A drone's folding arm swings on this piece, which stays clamped in the body; the arm carries 45 N of lift 326 mm from the pivot. Measured along the open arm from the pivot, the body, two halves that part at the arm's axis, offers a 22 mm round seat in a wall 23.2 to 26.2 mm behind it and a rib at 49.4 to 52.6 mm with flats 18 mm apart, square to the pivot's axis, while in front a locking sleeve pushes a 1:4 internal cone, 33.9 mm across at 11.5 mm and 31 mm at 23 mm, over the joint. The arm's tongue, 15.9 mm wide and 17.6 mm high, folds 108° to one side on an M5 screw between two 1.2 mm friction washers, and a 6.5 mm wire harness must pass through; 2,400 a year.

Nearly every surface here is round about the arm's axis, so I turn it from 6061-T6 bar, then mill the fork and flats and hard-anodise it against wear from the sleeve.

The fork is 20 mm high, the tongue plus two washers. It opens to one side; its back wall, 8 mm from the axis, stops the open arm, and the end of the slot stops the folded one. The lower cheek is tapped M5. The upper has a 10 mm hole for a sliding bush, so the screw squeezes the washers and doesn't bend the cheeks together.

The nose is the matching 1:4 cone. Behind the 36 mm barrel, a 22 mm spigot carries a 26 mm collar that sits behind the body's wall, and flats at its end stop it turning. A 15 mm bore passes the harness. At the wall the moment is 45 × 0.349 = 15.7 N m, over 819 mm³: 19 MPa.

The part in CadQuery (millimetres):

```python
"""Hinge root."""

import cadquery as cq

PIN_D = 5
BUSH_D = 10
BARREL_D, BARREL_BACK, BARREL_FRONT, NOSE_D, NOSE_TAPER, ROOT_END = 36, -23, 11, 34, 0.25, 23  # the nose is a 1:4 cone
SPIGOT_D, SPIGOT_END, COLLAR_D, COLLAR_FROM, COLLAR_TO = 22, -57, 26, -30, -26.5
KEY_AF, KEY_TO, ROOT_BORE = 18, -48, 15
FORK, FORK_WALL, FORK_BACK, FORK_R = 20, 8, -14.9, 4.5


def turned(profile):
    """A solid of revolution about x from (x, diameter) corners."""
    return (
        cq.Workplane("XY")
        .polyline([(x, d / 2) for x, d in profile])
        .close()
        .revolve(360, (0, 0, 0), (1, 0, 0))
    )


ROOT_BACK = [(SPIGOT_END, SPIGOT_D), (COLLAR_FROM, SPIGOT_D), (COLLAR_FROM, COLLAR_D), (COLLAR_TO, COLLAR_D), (COLLAR_TO, SPIGOT_D),
             (BARREL_BACK, SPIGOT_D), (BARREL_BACK, BARREL_D - 1), (BARREL_BACK + 0.5, BARREL_D)]


def nose_d(x):
    return NOSE_D - NOSE_TAPER * (x - BARREL_FRONT)


ROOT_FRONT = [(BARREL_FRONT, BARREL_D), (BARREL_FRONT, NOSE_D), (ROOT_END - 0.5, nose_d(ROOT_END - 0.5)), (ROOT_END, nose_d(ROOT_END) - 1)]


def make_hinge_root():
    """Fork that opens to +y. Its back wall stops the open arm, the end of its slot the folded one."""
    body = turned([(SPIGOT_END, 0), *ROOT_BACK, *ROOT_FRONT, (ROOT_END, 0)])
    spigot_end = cq.Workplane("YZ", origin=(SPIGOT_END, 0, 0))
    flats = (
        spigot_end
        .rarray(1, KEY_AF + SPIGOT_D, 1, 2)
        .rect(SPIGOT_D, SPIGOT_D)
        .extrude(KEY_TO - SPIGOT_END)
    )
    slot = (
        cq.Workplane("XY")
        .box(2 * ROOT_END - FORK_BACK, BARREL_D, FORK, centered=(False, False, True))
        .edges("|Y")
        .fillet(FORK_R)
        .translate((FORK_BACK, -FORK_WALL, 0))
    )
    bore = spigot_end.circle(ROOT_BORE / 2).extrude(FORK_BACK + FORK_R - SPIGOT_END)
    # the bush slides in this cheek, so the screw squeezes the washers and not the fork
    bush_hole = cq.Workplane("XY").circle(BUSH_D / 2).extrude(BARREL_D)
    pin_hole = cq.Workplane("XY").circle(PIN_D / 2).extrude(-BARREL_D)  # M5
    return body.cut(flats).cut(slot).cut(bore).cut(bush_hole).cut(pin_hole)


result = make_hinge_root()
```
